The deck of a driverless carrier has a skin round its edge. This part is the front end's upright wall, and it holds an emergency stop button and an aerial.

Datum: vehicle centre and the underside of the deck plate.

- Deck plate: 6.35 mm thick, edges at X 496 and Y ±371, corners cut at 45° by 43 mm. M5 threads from below at X 487, Y ±190 and at X 406, Y ±362.
- Outer shape: X 500, Y ±375, corners cut at 45° by 43 mm.
- Side skins end at X 386.
- A flat lid is welded on; its top face is at +73.1 mm.
- Stop button: standard 22 mm panel type, at Y 275, +38 mm. It may be struck with 200 N.
- Aerial: M12 stud at Y 200, +38 mm.
- Removable from below. Quantity: 120 a year.

The wall is one strip of 1.9 mm DC01, 73.1 mm high, with four 45° bends of 4 mm inner radius. It ends at X 387, leaving a 1 mm seam to the side skins.

It has to be fixed from below, but a continuous flange would need mitres at the cut corners. Four separate tabs avoid that. Two are 60 mm wide at the front and two 26 mm wide at the sides, each folded in under the deck plate between reliefs, with a 5.5 mm hole for an M5 screw. The front pair are the wider ones, on the face that takes a blow on the stop button.

The button's hole is 22.3 mm and the aerial's 12.2 mm, both cut by laser in the flat blank, so their places are as accurate as the outline. Laser and folding suit 120 a year. Long cut edges are broken by 0.3 mm, except the top one, where the lid is welded on.

CAD program (CadQuery, mm):

```python
"""Front cap. X and Y are the vehicle's; z = 0 is the underside of the tabs, 1.9 below the underside of the deck plate."""

import math
import cadquery as cq

SKIN = 1.9
CLEAR = {3: 3.4, 4: 4.5, 5: 5.5, 6: 6.6, 8: 9, 10: 11, 12: 13.5}  # clearance holes
EDGE_BREAK = 0.3
FOLD = 2 * SKIN  # outer radius of a fold in the skins
END_X, SIDE_Y = 500, 375
CORNER_BEND = 4
SEAM_X, SEAM_GAP = 386, 1
BUTTON_HOLE = 22.3
LAMP_HOLE = 12.2
DECK_Z, DECK_TOP, DECK_CUT = 335, 410, 43
DECK_FLANGE = 22
CAP_END_SCREWS, CAP_SIDE_SCREWS = [(END_X - 13, y) for y in (-190, 190)], [(406, y) for y in (13 - SIDE_Y, SIDE_Y - 13)]
STOP_Y, STOP_Z = 275, 375
FRONT_AERIAL_Y = 200
X, Y, Z = cq.Vector(1, 0, 0), cq.Vector(0, 1, 0), cq.Vector(0, 0, 1)


def foot_tab(wall, x, y, inward, width, reach):
    """A tab folded in from the lower edge of a wall, between two reliefs. (x, y) lies on the wall's inner face."""
    section = cq.Plane(origin=(x, y, 0), xDir=inward, normal=inward.cross(Z))
    relief = (
        cq.Workplane(section)
        .center(-SKIN / 2, 0)
        .rect(3 * SKIN, 2 * FOLD)
        .extrude(width / 2 + SKIN, both=True)
    )
    c = math.sqrt(0.5)
    tab = (
        cq.Workplane(section)
        .moveTo(-SKIN, FOLD)
        .threePointArc((SKIN - FOLD * c, FOLD - FOLD * c), (SKIN, 0))
        .lineTo(reach - SKIN, 0)
        .lineTo(reach - SKIN, SKIN)
        .lineTo(SKIN, SKIN)
        .threePointArc((SKIN - SKIN * c, FOLD - SKIN * c), (0, FOLD))
        .close()
        .extrude(width / 2, both=True)
    )
    return wall.cut(relief).union(tab)


def cut_edges(piece):
    """The square edges that the laser leaves on both faces of a sheet, without the short ones and those of screw holes."""
    bend_lines = piece.faces("%CYLINDER").edges("%LINE").vals()
    return [
        edge
        for edge in piece.edges().vals()
        if edge.Length() > (40 if edge.geomType() == "CIRCLE" else 10)
        and not any(edge.isSame(line) for line in bend_lines)
    ]


def end_outline(cut):
    """The outer face of an end cover in plan, from seam to seam."""
    seam = SEAM_X + SEAM_GAP
    return [(seam, -SIDE_Y), (END_X - cut, -SIDE_Y), (END_X, cut - SIDE_Y), (END_X, SIDE_Y - cut), (END_X - cut, SIDE_Y), (seam, SIDE_Y)]


DECK_HEIGHT = DECK_TOP - DECK_Z


def cap_wall(aerial_y):
    wall = (
        cq.Workplane("XY")
        .polyline(end_outline(DECK_CUT))
        .close()
        .extrude(DECK_HEIGHT - SKIN)
        .edges("|Z and (not <X)")
        .fillet(CORNER_BEND + SKIN)
        .faces("<X or <Z or >Z")
        .shell(-SKIN)
    )
    for _, y in CAP_END_SCREWS:
        wall = foot_tab(wall, END_X - SKIN, y, -X, 60, DECK_FLANGE - 2)
    for x, y in CAP_SIDE_SCREWS:
        wall = foot_tab(wall, x, math.copysign(SIDE_Y - SKIN, y), Y * -math.copysign(1, y), 26, DECK_FLANGE - 2)

    screws = (
        cq.Workplane("XY", origin=(0, 0, -1))
        .pushPoints([*CAP_END_SCREWS, *CAP_SIDE_SCREWS])
        .circle(CLEAR[5] / 2)
        .extrude(31)
    )
    end = cq.Workplane("YZ", origin=(END_X - 5, 0, 0))
    button = end.moveTo(STOP_Y, STOP_Z - DECK_Z).circle(BUTTON_HOLE / 2).extrude(5)
    lamp = end.moveTo(aerial_y, STOP_Z - DECK_Z).circle(LAMP_HOLE / 2).extrude(5)
    return wall.cut(screws).cut(button).cut(lamp)


cap = cap_wall(FRONT_AERIAL_Y)

# The chamfer runs on round the bends and round corners.
edges = [edge for edge in cut_edges(cap) if edge.Center().z < DECK_HEIGHT - FOLD]
result = cap.newObject(edges).chamfer(EDGE_BREAK)
```
